This plate carries a wearable claw on the back of the wearer's hand, through a soft pad stuck under it.

Requirements:
- It lies between two cross ribs whose facing sides are 25.5 mm apart. Their lower edges are flat for 30 mm each side of the centreline, and the plate's underside is to be flush with them.
- Two frame sides stand on it, each 2.5 mm thick and 10.75 to 13.25 mm from the centreline. Each has a foot 20 mm long that ends 2.5 mm above the ribs' lower edges, with a tongue 12 mm long going on down to those edges, centred between the ribs.
- The hand presses up with about 50 N, spread over the plate.
- Pupils fit it without glue or tools.
- 3,000 a year, for dry rooms.

The feet leave exactly 2.5 mm, so the plate is 2.5 mm MDF, laser-cut. It fills the 25.5 mm between the ribs and runs 60 mm across the hand, as far as the ribs' flat edges go. The pad then has one level surface to stick to.

Two mortises take the feet's tongues and are cut 0.08 mm under size, so they grip. The hand's push goes up into the shoulders of the feet, and the joint itself only has to keep the plate from dropping off.

The ends overhang the frame sides by 16.75 mm. If the plate took all 50 N, each end would see 0.83 N/mm × 16.75²/2 = 117 N mm. Beside a mortise 13.6 mm of width is left, which gives about 8 MPa. The corners are rounded by 1 mm.

The part in build123d (millimetres):

```python
"""Hand rest."""

from math import cos, radians, sin, tan
from build123d import *

T = 2.5
GRIP = 0.08  # a mortise or lap is this much under the board, set by the kerf offset on a test comb; it holds without glue
TOOL_Y = 8.25
FRAME_Y = TOOL_Y + T
WRIST_X = (100.5, 128.5)  # front faces of its ribs
WRIST_GAP = WRIST_X[1] - WRIST_X[0] - T
REST_Y = 30
REST_TENON = 12
SIDES = (-1, 1)  # left, right; the right side mirrors the left


def rounded(points, radius=0, closed=True):
    """Lines through the points with an arc at each corner; a point is (place, radius), or (place, None) for the common radius."""
    corners = []
    for k, (p, r) in enumerate(points):
        before, after = points[k - 1][0] - p, points[(k + 1) % len(points)][0] - p
        r, half = radius if r is None else r, radians(before.get_angle(after)) / 2
        if not r or half > radians(89) or not closed and k in (0, len(points) - 1):
            corners.append((p, None, p))
            continue
        run = min(r / tan(half), 0.48 * before.length, 0.48 * after.length)
        a, b = before.normalized(), after.normalized()
        corners.append((p + a * run, p + (a + b).normalized() * run * (1 - sin(half)) / cos(half), p + b * run))
    edges = []
    for k, (start, middle, end) in enumerate(corners):
        if middle is not None:
            edges.append(Edge.make_three_point_arc(start, middle, end))
        if closed or k < len(corners) - 1:
            edges.append(Edge.make_line(end, corners[(k + 1) % len(corners)][0]))
    return Wire(edges)


class Outline(BaseSketchObject):
    """A polygon with rounded corners; a third number gives a corner its own radius."""

    def __init__(self, points, radius=0, mode=Mode.ADD):
        if sum(a[0] * b[1] - b[0] * a[1] for a, b in zip(points, [*points[1:], points[0]])) < 0:
            points = points[::-1]
        super().__init__(Face(rounded([(Vector(*p[:2]), p[2] if len(p) > 2 else None) for p in points], radius)), mode=mode)


class Strip(Outline):
    """A rectangle between its edges."""

    def __init__(self, x0, x1, y0, y1, radius=0, mode=Mode.ADD):
        super().__init__([(x0, y0), (x1, y0), (x1, y1), (x0, y1)], radius, mode)


class Mortise(Strip):
    """The tight hole for a tenon of these edges."""

    def __init__(self, x0, x1, y0, y1):
        (x0, x1), (y0, y1) = sorted((x0, x1)), sorted((y0, y1))
        super().__init__(x0 + GRIP / 2, x1 - GRIP / 2, y0 + GRIP / 2, y1 - GRIP / 2, mode=Mode.SUBTRACT)


with BuildPart() as part:
    with BuildSketch():
        RectangleRounded(WRIST_GAP, 2 * REST_Y, 1)
        for s in SIDES:
            Mortise(-REST_TENON / 2, REST_TENON / 2, s * FRAME_Y, s * (FRAME_Y + T))
    extrude(amount=T)

result = part.part
```
